At the far end of a crawler's track, a toothed belt with a rubber tread runs round a free-turning pulley. Its axle sticks out from the side of the track's box.

Interfaces, measured outward from the track's middle plane:
- The box's side lies at 8.5 mm. The axle has a 4.5 mm collar as far as 10.3 mm, then a 3 mm journal.
- A bronze bush, 5 mm outside and 6 mm long, runs on the journal from 10.4 to 16.4 mm.
- The axle ends at 16.5 mm. A screw head 4 mm wide and 0.6 mm high sits on it, and nothing may stand proud of the pulley.
- Belt: 2 mm pitch, round teeth, 6 mm wide, centred at 13.1 mm; 16 teeth round the pulley. It needs guiding on both sides.
- The tread overhangs the belt from 6.2 mm radius on.
- Belt load up to 33 N; dry pipes.
- Five crawlers a year use 60.

With both flanges in one piece, the grooves between them would be hard to cut, so only the outer flange is part of this one. The inner end has a 6.5 mm spigot, 0.8 mm long, for a separate pressed flange. The belt then has 6.6 mm between them.

Sixteen 1.2 mm holes are drilled round a slug of 6061 at 4.69 mm radius. Turning the drum to 9.68 mm opens them into round grooves, with no gear cutter. The outer flange is 12 mm across and stays 0.2 mm under the tread's overhang.

The bush's seat is bored from the inner side in the same set-up as the drum, so the belt runs true. It is 7.4 mm deep and ends at the outer flange, where a 4.3 mm eye leaves a ledge for the bush. The screw's head sinks into that eye. The 33 N press on the bush with 33/(3 × 6) = 1.8 MPa.

The model, in build123d:

```python
"""Idler pulley. Its bush is pressed in from the inner side as far as the outer flange.

Z points outward; z = 0 is the inner end, 9 mm from the track's middle plane.
"""

import math
from build123d import *

EDGE, LEAD_IN = 0.2, 0.3
PRESS = 0.02
PULLEY_TEETH = 16
PULLEY_D = 9.68
GROOVE_D = 1.2
GROOVE_R = 4.69
PULLEY_L = 8.2
FLANGE_D = 12
FLANGE_T = 0.8
PULLEY_SPIGOT = 6.5
IDLER_BUSH_D = 5
IDLER_EYE_D = 4.3
IDLER_SEAT_L = PULLEY_L - FLANGE_T
ON_FLOOR = (Align.CENTER, Align.CENTER, Align.MIN)


def polar(radius, angle):
    """A point at an angle from the second axis toward the first."""
    return radius * math.sin(math.radians(angle)), radius * math.cos(math.radians(angle))


def turned(profile):
    """A solid of revolution about Z from (diameter, z) corners."""
    with BuildPart() as part:
        with BuildSketch(Plane.XZ):
            Polygon(*[(d / 2, z) for d, z in profile], align=None)
        revolve(axis=Axis.Z)
    return part.part


def pulley_grooves():
    return [polar(GROOVE_R, 90 + 360 * k / PULLEY_TEETH) for k in range(PULLEY_TEETH)]


def pulley_profile():
    tight, drum_end = PULLEY_SPIGOT + PRESS, PULLEY_L - FLANGE_T
    return [(tight - EDGE, 0), (tight, EDGE / 2), (tight, FLANGE_T), (PULLEY_D, FLANGE_T), (PULLEY_D, drum_end), (FLANGE_D, drum_end), (FLANGE_D, PULLEY_L - EDGE), (FLANGE_D - 2 * EDGE, PULLEY_L)]


def pulley():
    """Toothed drum with its outer flange; the inner flange is pressed on its spigot."""
    with BuildPart() as part:
        add(turned([(0, 0), *pulley_profile(), (0, PULLEY_L)]))
        with Locations(*pulley_grooves()):
            Cylinder(GROOVE_D / 2, PULLEY_L - FLANGE_T, align=ON_FLOOR, mode=Mode.SUBTRACT)
    return part.part


with BuildPart() as part:
    add(pulley())
    with Locations(Plane.XY.reverse()):
        CounterBoreHole(IDLER_EYE_D / 2, IDLER_BUSH_D / 2, IDLER_SEAT_L)
    chamfer(part.faces().sort_by(Axis.Z)[0].inner_wires()[0].edges(), LEAD_IN)

result = part.part
```
